- Job: the outer body of a desk robot's base. It carries a deck with all the works and stands on a glued rubber ring, 144 mm outside, 8 wide, 1.5 thick.
- Datum: base axis, heights from the desk.
- Deck: disc 142 × 3 mm, top at 66 mm; four M3 screws at radius 66.5, at 15°, 105°, 195° and 285°.
- The works drop in from above and reach radius 66, but only 62 at those four screws.
- Ballast: steel disc 120 × 8 mm, 0.6 kg, flat on the floor, with M3 threads at radius 48, at 60°, 180° and 310°.
- Power socket, M8 × 1, 10 mm flange, 13 mm nut: level, at 180°, height 42.5.
- Blue indicator pane 20 × 22 × 2 mm at 203°, height 34.
- Load: 2.9 N m of tilting moment on the deck. Indoors.
- Outside within 190 mm. 50 a year.

Fifty a year suits printing, and a shell open at the top can stand on its own floor. PETG is tough enough for a body that gets carried about.

The wall flares to a belt about 169 mm across at about 20 mm height, then leans in to the deck. The flare is 36° from upright, so it prints without support. The wall is about 2.4 mm.

The deck lies in a rebate with 0.25 mm of play, on a ledge. Its screws need more depth than the ledge has, so four gussets sloping at about 45° take heat-set inserts. At 2.9 N m across 133 mm, the pull is about 22 N.

A low collar centres the ballast with 0.4 mm of play, and its screws are countersunk from below. The power socket needs parallel faces on a leaning wall, so it sits between two spot faces 3 mm apart. The pane's rebate and the openings behind it have sloping roofs, again to print without support.

The model, in build123d:

```python
"""Base shell."""

import math
from build123d import *

WALL = 2.4
PUSH_FIT = 0.25  # a side, between a print and what lies in it
M3_CLEAR = 3.4
M3_INSERT = 4.0
INSERT_LENGTH = 4.0
M3_SINK = 6.8  # ISO 10642
FOOT_H = 1.5
BASE_FOOT_R, BASE_BELT_R, BASE_TOP_R = 72.5, 85, 76
BELT_Z, DECK_Z, FLOOR_Z = 19, 66, 4
BELT_ROUND, TOP_ROUND = 5, 4.5
DECK_R, DECK_T, LEDGE_R = 71, 3, 69
DECK_SCREW_R, DECK_SCREW_ANGLE, BOSS_D = 66.5, 15, 8
JACK_ANGLE, JACK_Z, JACK_D, JACK_SEAT_D, JACK_SUNK, JACK_GRIP = 180, 42.5, 8, 15.5, 1.2, 3  # 5.5 x 2.1 panel socket, M8 x 1
WINDOW_ANGLE, WINDOW_Z, WINDOW_W, WINDOW_H, WINDOW_T, WINDOW_SUNK = 203, 34, 20, 22, 2, 0.5
BALLAST_R = 60
BALLAST_SCREW_R, BALLAST_SCREW_ANGLES = 48, (60, 180, 310)  # uneven, so that it goes in one way only


def polar(radius, angle):
    return radius * math.cos(math.radians(angle)), radius * math.sin(math.radians(angle))


def circle_of(radius, count, start=0):
    return [polar(radius, start + 360 * k / count) for k in range(count)]


BASE_LEAN = math.atan2(BASE_BELT_R - BASE_TOP_R, DECK_Z - BELT_Z)
DECK_SCREWS = circle_of(DECK_SCREW_R, 4, DECK_SCREW_ANGLE)
BALLAST_SCREWS = [polar(BALLAST_SCREW_R, angle) for angle in BALLAST_SCREW_ANGLES]
ABOVE, BELOW = (Align.CENTER, Align.CENTER, Align.MIN), (Align.CENTER, Align.CENTER, Align.MAX)


def wall_plane(angle, z, lean=BASE_LEAN):
    """A plane at the base's upper cone; its normal points outward."""
    radius = BASE_BELT_R - (z - BELT_Z) * math.tan(BASE_LEAN)
    return Plane((*polar(radius, angle), z), x_dir=(*polar(1, angle + 90), 0), z_dir=(*polar(math.cos(lean), angle), math.sin(lean)))


ledge_z, rebate_r = DECK_Z - DECK_T, DECK_R + PUSH_FIT
boss_r, boss_z = DECK_SCREW_R - BOSS_D / 2, ledge_z - 7
inner_r = lambda z: BASE_BELT_R - WALL - (z - BELT_Z) * math.tan(BASE_LEAN)
with BuildPart() as shell:
    with BuildSketch(Plane.XZ) as section:
        Polygon((0, FOOT_H), (BASE_FOOT_R, FOOT_H), (BASE_BELT_R, BELT_Z), (BASE_TOP_R, DECK_Z), (rebate_r, DECK_Z), (rebate_r, ledge_z), (LEDGE_R, ledge_z),
                (LEDGE_R, ledge_z - 1.5), (inner_r(ledge_z - 10), ledge_z - 10), (inner_r(BELT_Z) - 0.2, BELT_Z + 0.5), (BASE_FOOT_R - 1.2, FLOOR_Z), (0, FLOOR_Z), align=None)
        fillet(section.vertices().sort_by_distance((BASE_BELT_R, BELT_Z))[0], BELT_ROUND)
        fillet(section.vertices().sort_by_distance((BASE_TOP_R, DECK_Z))[0], TOP_ROUND)
    revolve(axis=Axis.Z)
    # Gussets under the ledge take the deck's inserts
    for k in range(4):
        with BuildSketch(Plane.XZ.rotated((0, 0, DECK_SCREW_ANGLE + 90 * k))):
            Polygon((boss_r, ledge_z), (boss_r, boss_z), (inner_r(boss_z - 16) + 0.8, boss_z - 16), (inner_r(ledge_z) + 0.8, ledge_z), align=None)
        extrude(amount=BOSS_D / 2, both=True)
    with Locations(*[(x, y, ledge_z) for x, y in DECK_SCREWS]):
        Cylinder(M3_INSERT / 2, INSERT_LENGTH + 2, align=BELOW, mode=Mode.SUBTRACT)
    # Pocket that centres the ballast
    with BuildSketch(Plane.XZ):
        with Locations((BALLAST_R + 0.4, FLOOR_Z)):
            Polygon((0, 0), (WALL, 0), (WALL, 3), (1, 3), (0, 2), align=None)
    revolve(axis=Axis.Z)
    with Locations(*[Location((x, y, FOOT_H), (180, 0, 0)) for x, y in BALLAST_SCREWS]):
        CounterSinkHole(M3_CLEAR / 2, M3_SINK / 2, FLOOR_Z, 90)
    # Power socket, between two spot faces
    with BuildSketch(wall_plane(JACK_ANGLE, JACK_Z).offset(-1.8)):
        Circle(JACK_SEAT_D / 2 + 6)
    extrude(amount=-4, taper=45)
    with Locations(wall_plane(JACK_ANGLE, JACK_Z, 0).offset(-JACK_SUNK)):
        with Locations((0, 0, -JACK_GRIP)):
            Cone(JACK_SEAT_D / 2 + 4, JACK_SEAT_D / 2, 4, align=BELOW, mode=Mode.SUBTRACT)
        Cylinder(JACK_D / 2 + 0.15, 10, mode=Mode.SUBTRACT)
        Cylinder(5.5, 3, align=ABOVE, mode=Mode.SUBTRACT)
    # Rebate of the indicator window, with two gabled openings behind it
    pane = wall_plane(WINDOW_ANGLE, WINDOW_Z)
    with BuildSketch(pane.offset(-1.8)):
        RectangleRounded(WINDOW_W + 7, WINDOW_H + 7, 4)
    extrude(amount=-2.2, taper=45)
    with BuildSketch(Plane(pane.origin, x_dir=pane.z_dir, z_dir=-pane.x_dir)):  # its roof slopes, to print without support
        deep, half = WINDOW_SUNK + WINDOW_T, WINDOW_H / 2 + PUSH_FIT
        Polygon((-deep, -half), (deep, -half), (deep, half + 1.4 * deep), (-deep, half), align=None)
    extrude(amount=WINDOW_W / 2 + PUSH_FIT, both=True, mode=Mode.SUBTRACT)
    with BuildSketch(pane):
        side, top = WINDOW_W / 4 - 1.5, WINDOW_H / 2 - 2
        with GridLocations(WINDOW_W / 2 - 1, 0, 2, 1):
            Polygon((-side, -top), (side, -top), (side, top - side), (0, top), (-side, top - side), align=None)
    extrude(amount=-6, mode=Mode.SUBTRACT)

result = shell.part
```
